Please design the plate that joins each leg of a panel-loading gantry to a concrete floor. Take the plate's centre as datum.

The leg is a square steel tube, 200 mm outside with a 6 mm wall, welded upright on the centre. Four upright stiffeners, 10 mm thick, stand at the middle of the leg's sides and reach out to 190 mm from the centre. Four M20 floor anchors sit on a 320 mm square; they are drilled through the plate after the frame has been aligned.

Fitters must be able to level the frame here before anchoring. Cleaning water can get into the leg and has to drain.

In the worst crash into an end stop the leg brings a sideways force of 5.3 kN, acting 2,505 mm above the floor. The hall is dry and dusty. We need 160 a year.

The stop is what sizes this plate: 5.3 kN × 2.505 m = 13.3 kN m. Tipping about the far edge, 360 mm from the loaded anchors, it pulls two of them with 37 kN together.

I use S235 plate, 400 mm square and 20 mm thick, which welds readily to the leg. At the leg's face the anchors bend it by 37,000 × 60 / (400 × 20² / 6) = 83 MPa. The far edge is pressed with the same 37 kN, 100 mm out from that face, and bends it more: 37,000 × 100 / (400 × 20² / 6) = 139 MPa. Both are before the stiffeners help, and below the 225 MPa at which S235 of this thickness yields.

The outline and the 22 mm holes are laser-cut; the smaller holes are drilled afterwards. The anchor holes lie 40 mm in from the edges. Four M16 threads at 220 x 320 mm take levelling screws; there they clear both leg and stiffeners, and a key reaches them from above. A 22 mm hole in the middle drains the tube.

Once the frame is level, the gap under the plate must be packed with mortar out to the edges. Only when this has set are the screws slackened and the anchors tightened. Left on its screws, the plate would tip about them, as little as 270 mm from the loaded anchors, and pull these with 13.3 / 0.27 = 49 kN. A channel is kept open in the mortar from the middle hole to an edge, so that the water gets out.

Two 9 mm holes, 75 mm either side of the centre, hold the plate on the mill while its edges are broken. The leg hides them afterwards. The corners have a 10 mm radius.

The part in CadQuery (millimetres):

```python
"""Foot plate."""

import cadquery as cq


def grid(dx, dy, x=0, y=0):
    """Four places on a rectangle of dx by dy about (x, y)."""
    return [(x + i * dx / 2, y + j * dy / 2) for i in (-1, 1) for j in (-1, 1)]


SIDES = (-1, 1)
CLEAR = {4: 4.5, 5: 5.5, 6: 6.6, 8: 9, 10: 11, 16: 17.5}  # ISO 273
FOOT, FOOT_T = 400, 20
ANCHOR_D, ANCHORS = 22, grid(320, 320)  # for M20 floor anchors
LEVELLERS = grid(220, 320)
TOOLING_HOLES = [(s * 75, 0) for s in SIDES]  # hold the plate on the mill; they end up inside the leg


def make_foot_plate():
    return (
        cq.Workplane("XY")
        .rect(FOOT, FOOT)
        .extrude(FOOT_T)
        .edges("|Z")
        .fillet(10)
        .faces(">Z")
        .workplane(origin=(0, 0, FOOT_T))
        .pushPoints([*ANCHORS, (0, 0)])  # the middle one drains the leg
        .hole(ANCHOR_D)
        .pushPoints(LEVELLERS)
        .hole(16)
        .pushPoints(TOOLING_HOLES)
        .hole(CLEAR[8])
    )


result = make_foot_plate()
```
